This shell carries every other piece of a mains-powered benchtop centrifuge, 20,000 a year, within 180 × 200 mm. Positions are x/y/z in mm from the rotor axis and bench, y rearward. Tubes sweep a 53 radius down to z 61; leaks must stay in a wipeable bowl.

The base meets it at z 9, with pillars at ±53/−61/38 and ±53/43/50. A sealed motor cover fills a 73 opening in a floor at z 57, held at six points, spaced evenly from the rear, on an 89 circle at z 47.5. The board hangs at z 37.5 from 24/40, −36/39, −55.5/−5 and −24/−45. The lid turns 100° on a 2 mm pin at y 70, z 54.5. In front are a 12 mm button at z 39, a 7 mm catch at z 52 to 57.2, and a latch guide at ±14/−72/32. Lift pins, 5 mm, stand at ±55/−48.5, their seats fixed 7.5 behind; an 8 × 2.4 plunger, turned −35°, at −31.3/−76.5. The back takes a 19.8 × 12.9 rocker (x 14.5, z 22) and a 20.2 × 15.7 inlet (x −15, z 24).

Mains parts inside call for a flame-retardant plastic, and so many interfaces in one piece call for a mould, so this is injection-moulded ABS V0 with 2.2 mm walls.

The bowl is moulded in one with the shell, which leaves the motor opening as the only hole in its floor. It is 117 mm across at the floor, more than 5 mm clear of the tubes at the sides, with a 3 mm corner radius that a cloth can follow.

Bosses, lift-pin barrels and the plunger's sleeve all point down, so the core forms them. Only the latch openings, the back panel and the hinge need slides. The rocker and inlet slots run down to the lower edge, so both parts slide in from below.

The hinge pin is tight in one end cheek, at 1.98 mm, and free in the other three, at 2.1 mm. A shelf under the hinge stops the lid at 100°.

The model, in build123d:

```python
"""Housing."""

from functools import cache
from math import atan2, cos, degrees, radians, sin, tan
from build123d import *

half_w, nose, tail, mid_y, back_y, seam_z = 81, 99.5, 83.5, -5, 67.5, 9
side_lean, nose_lean, tail_lean, back_lean = 0.12, 0.28, 0.1, 0.04
wall, draft, play = 2.2, 0.7, 0.25
ledge_w, seat_w, seat_tilt, edge_r = 5, 4, 0.046, 0.7
ledge_line = [(-115, 25.5), (-97, 29), (-83, 39), (-70, 53.5), (-57, 66), (-36, 73.5), (0, 76)]  # y, z
seat_line = [(0, 51), (19, 52.5), (31, 58.5), (44, 71), (56, 80.5), (68, 84), (90, 85)]  # x, z
rim_line = [(0, 61), (19, 63), (31, 68), (44, 78), (56, 85), (68, 87.5), (90, 88)]  # x, z
bowl_r, floor_z, floor_hole_r = 58.5, 57, 36.5
lid_open = 100
hinge_y = 70
hinge_z = 54.5
pin_d = 2
knuckle_r = 3.3
pin_tight = pin_d - 0.02
pin_free = pin_d + 0.1
knuckles = [(-21, -9.2), (-6.6, 6.6), (9.2, 21)]
cheek_x, cradle_x, cradle_y, shelf_t = 24, 28, 77, 2.6
shelf_z = hinge_z - knuckle_r / sin(radians(lid_open)) + (cradle_y - hinge_y) / tan(radians(lid_open))
button_d = 12
button_z = 39
catch_w = 7
catch_z = 52
catch_top = 57.2
latch_y = -78
guide_z = 32
guide_screws = [(-14, -72), (14, -72)]
lift_d = 5
lift_at = [(-55, -48.5), (55, -48.5)]
lift_stop_z = 70
lift_bore = 6.8
barrel_z = 63
seat_ear = 7.5
seat_screws = [(x, y + seat_ear) for x, y in lift_at]
plunger_at = (-31.3, -76.5)
plunger_turn = -35
plunger_w = 8
plunger_t = 2.4
plunger_top = 58.3
sleeve_z, key_w, key_h = 40, 1.2, 5
cover_t = 2
cover_z = 45.5
cover_screws = [(44.5 * cos(radians(a)), 44.5 * sin(radians(a))) for a in range(90, 450, 60)]
head_z = 9
pilot = 2.4
front_screws, rear_screws = ([(x, y) for x in (-53, 53)] for y in (-61, 43))
front_screw_l, rear_screw_l, case_grip = 38, 50, 9
pillars = [(at, head_z + length - case_grip) for group, length in ((front_screws, front_screw_l), (rear_screws, rear_screw_l)) for at in group]
rocker_cut, inlet_cut = (14.5, 22, 19.8, 12.9), (-15, 24, 20.2, 15.7)
board_z = 37.5
board_holes = [(-24, 40), (36, 39), (55.5, -5), (24, -45)]
board_screws = [(-x, y) for x, y in board_holes]


def post(at, d, z0, z1, taper=draft):
    """A drafted boss or core pin: d across at z0, wider toward z1."""
    h = abs(z1 - z0)
    plane = Plane((*at, z0), z_dir=(0, 0, z1 - z0))
    return Solid.make_cone(d / 2, d / 2 + h * tan(radians(taper)), h, plane) if taper else Solid.make_cylinder(d / 2, h, plane)


def pad(at, w, l, z0, z1, taper=draft, turn=0):
    """A drafted rib or pocket: w by l at z0, wider toward z1."""
    h = abs(z1 - z0)
    grow = h * tan(radians(taper))
    wedge = Solid.make_wedge(w, h, l, -grow, -grow, w + grow, l + grow) if taper else Solid.make_box(w, h, l)
    return Pos(*at, z0) * Rot(Z=turn) * Rot(X=90 if z1 > z0 else -90) * Pos(-w / 2, 0, -l / 2) * wedge


def pilot_hole(at, z, depth):
    return post(at, pilot, z - 1, z + depth, -0.5)


def prism(points, x0, x1):
    """A side profile (y, z), drawn along X."""
    return Solid.extrude(Face(Wire.make_polygon([(x0, y, z) for y, z in points])), (x1 - x0, 0, 0))


def back_at(z):
    return back_y - back_lean * (z - seam_z)


def egg(z, inset, step, rise, blended):
    """The shell's outline as it is at rise above the seam; step shortens its nose."""
    a, front, rear = half_w - side_lean * rise - inset, nose - nose_lean * rise - inset - step, tail - tail_lean * rise - inset
    limit = back_at(seam_z + rise) - inset if blended else tail
    turns = [radians(t) for t in range(0, 360, 15)]
    points = [Vector(a * sin(t), min(mid_y + (rear if cos(t) > 0 else front) * cos(t), limit), z) for t in turns]
    return Wire([Edge.make_spline(points, periodic=True, parameters=list(range(len(points) + 1)))])


def tier(z0, z1, inset=0, step=0, flare=None, blended=False):
    """The egg from z0 to z1, leaning as the shell does, or upright and wider at z1 by flare."""
    ends = [(z0, inset, z0 - seam_z), (z1, inset, z1 - seam_z)] if flare is None else [(z0, inset, 0), (z1, inset - flare, 0)]
    body = Solid.make_loft([egg(z, i, step, rise, blended) for z, i, rise in ends], ruled=True)
    back = [(back_at(seam_z + rise) - i, z) for z, i, rise in ends]
    (ya, za), (yb, zb) = back
    return body if blended else body.split(Plane((0, ya, za), z_dir=(0, za - zb, yb - ya)))


def above(line, drop, plane, way):
    """All that lies over a swept curve, which is first offset down by drop."""
    curve = Edge.make_spline([Vector(p) for p in line])
    points = [curve @ (k / 24) + (curve % (k / 24)).rotate(Axis.Z, -90) * drop for k in range(25)]
    a, b = points[0], points[-1]
    face = plane * Face(Wire([Edge.make_spline(points), *Wire.make_polygon([b, (b.X, 150), (a.X, 150), a], close=False).edges()]))
    return Solid.extrude(face.moved(Location(Vector(way) * -120)), Vector(way) * 240)


def above_saddle(half, drop, tilt=0):
    return above([(-x, z) for x, z in half[:0:-1]] + half, drop, Plane.XZ, (0, 1, tilt))


@cache
def form(inset):
    """The housing as a solid, inset from its skin: skirt, swept ledge, lid seat, saddle rim and bowl."""
    low = seam_z - inset
    with BuildPart() as body:
        add(tier(low, 95, inset))
        add(above(ledge_line, inset, Plane.YZ, (1, 0, 0)) - tier(0, 100, inset - 0.15, ledge_w + 0.15), mode=Mode.SUBTRACT)
        add(above_saddle(seat_line, inset, seat_tilt) - tier(0, 100, inset + seat_w, ledge_w + 0.5, blended=True), mode=Mode.SUBTRACT)
        add(above_saddle(rim_line, inset), mode=Mode.SUBTRACT)
        bowl = post((0, 0), 2 * (bowl_r + inset), floor_z - inset, 100, 2)
        add(bowl.fillet(3 + inset, bowl.edges().sort_by(Axis.Z)[:1]), mode=Mode.SUBTRACT)
    return body.part


def latch_openings():
    """The button's hole and the catch's window."""
    hole = Solid.make_cylinder(button_d / 2 + play, 50, Plane((0, latch_y - 3, button_z), z_dir=(0, -1, 0)))
    low, high, x = catch_z - 0.1, catch_top + play, catch_w / 2 + play
    return [hole, prism([(-130, low), (latch_y + 1, low), (latch_y + 1, high), (-130, high)], -x, x)]


def pin_bore(d, x0=-cradle_x, x1=cradle_x):
    return Solid.make_cylinder(d / 2, x1 - x0, Plane((x0, hinge_y, hinge_z), z_dir=(1, 0, 0)))


def pin_holes():
    """A slip fit through three cheeks, and a tight one in the fourth."""
    return [pin_bore(pin_free, x1=knuckles[2][0]), pin_bore(pin_tight, knuckles[2][1])]


def pin_notches():
    return [pad((s * (cradle_x + 47), hinge_y + 2), 100, 7, hinge_z - 1.2, hinge_z + 1.2, 0) for s in (-1, 1)]


def lift_holes():
    return [post(at, lift_d + play, lift_stop_z, 92, 0.5) for at in lift_at]


def cheek(x0, x1, r, toe, low, high):
    """An eye of the hinge, on a web from the back wall."""
    y = back_at(hinge_z) - 1
    return pin_bore(2 * r, x0, x1) + prism([(y, low - 0.3), (toe, low), (hinge_y + r, hinge_z), (hinge_y, high), (y, high)], x0, x1)


def hinge_cradle():
    with BuildPart() as cradle:
        y = back_at(hinge_z) - 1
        add(prism([(y, shelf_z), (cradle_y, shelf_z), (cradle_y - 0.1, shelf_z - shelf_t), (y, shelf_z - shelf_t - 0.4)], 0, cheek_x))
        add(cheek(knuckles[1][1] + play, knuckles[2][0] - play, 3.5, cradle_y - 0.2, shelf_z - 0.3, hinge_z - 1))
        add(cheek(knuckles[2][1] + play, cheek_x, 3.5, cradle_y - 0.2, shelf_z - 0.3, hinge_z - 1))
        add(cheek(cheek_x, cradle_x, 4, hinge_y + 4.2, shelf_z - 0.3, hinge_z + 2))
        mirror(about=Plane.YZ)
        add([*pin_holes(), *pin_notches()], mode=Mode.SUBTRACT)
    return cradle.part


def case_boss(at, z):
    # It meets a pillar of the base, and a web ties it to the wall
    web = Pos(*at) * Rot(Z=degrees(atan2(at[1] - mid_y, at[0]))) * pad((5, 0), 10, 1.2, z + 1, 90, 0.5)
    return post(at, 5.8, z, 90, 0.5) + web


def bosses():
    # Under the deck: screw bosses, lift pin barrels, the latch's stop ribs, webs to its guide's bosses, and the plunger's sleeve
    return [*(case_boss(at, z) for at, z in pillars),
            *(post(at, 5.8, guide_z, 70, 0.5) for at in guide_screws),
            *(post(at, 5.8, board_z, floor_z + 3, 0.5) for at in board_screws),
            *(post(at, 6.5, cover_z + cover_t, floor_z) for at in cover_screws),
            *(post(at, lift_bore + 3, barrel_z, 90) + post(ear, 5.8, barrel_z, 90, 0.5) for at, ear in zip(lift_at, seat_screws)),
            *(pad((x, latch_y - 8), 1.2, 16, guide_z + 2, 60, 0.5) for x in (-8, 8)),
            *(pad((x, y - 12), 1.2, 24, guide_z + 2, 60, 0.5) for x, y in guide_screws),
            pad(plunger_at, plunger_w + 3.6, plunger_t + 3.6, sleeve_z, 70, turn=plunger_turn)]


def cored_holes():
    # Pilots for the screws, the lift pins' bores, the plunger's keyway and the floor's opening
    depths = ((guide_screws, guide_z, 24), (board_screws, board_z, 17), (cover_screws, cover_z, 10), (seat_screws, barrel_z, 18))
    return [*(pilot_hole(at, z, depth) for group, z, depth in depths for at in group),
            *(pilot_hole(at, z, 20 if at in front_screws else 24) for at, z in pillars),
            *(post(at, lift_bore, lift_stop_z, barrel_z - 1, 0.5) for at in lift_at),
            Pos(*plunger_at) * Rot(Z=plunger_turn) * pad((0, plunger_t), key_w + 0.4, 3, sleeve_z + key_h + 0.5, sleeve_z - 1, 0.5),
            post((0, 0), 2 * floor_hole_r, floor_z - 3, floor_z, 0)]


def plunger_slot():
    return pad(plunger_at, plunger_w + 0.4, plunger_t + 0.4, plunger_top + 2, sleeve_z - 1, 0.5, plunger_turn)


def panel_slots():
    return [pad((x, back_y), w, 10, 0, z + h / 2, 0) for x, z, w, h in (rocker_cut, inlet_cut)]


def crests():
    """The outer edges of ledge, seat and rim."""
    return [e for e in form(0).edges().filter_by(GeomType.BSPLINE) if e.length > 60 and e.center().Z > 2 * seam_z and not e.is_interior]


with BuildPart() as inside:
    add(bosses())
    add(form(wall / 2), mode=Mode.INTERSECT)
with BuildPart() as housing:
    add(form(0))
    add(form(wall), mode=Mode.SUBTRACT)
    add(inside.part)
    fillet([housing.edges().sort_by(lambda e: (e.center() - crest.center()).length)[0] for crest in crests()], edge_r)
    add(hinge_cradle())
    add([*cored_holes(), plunger_slot(), *panel_slots(), *latch_openings(), *lift_holes()], mode=Mode.SUBTRACT)

result = housing.part
```
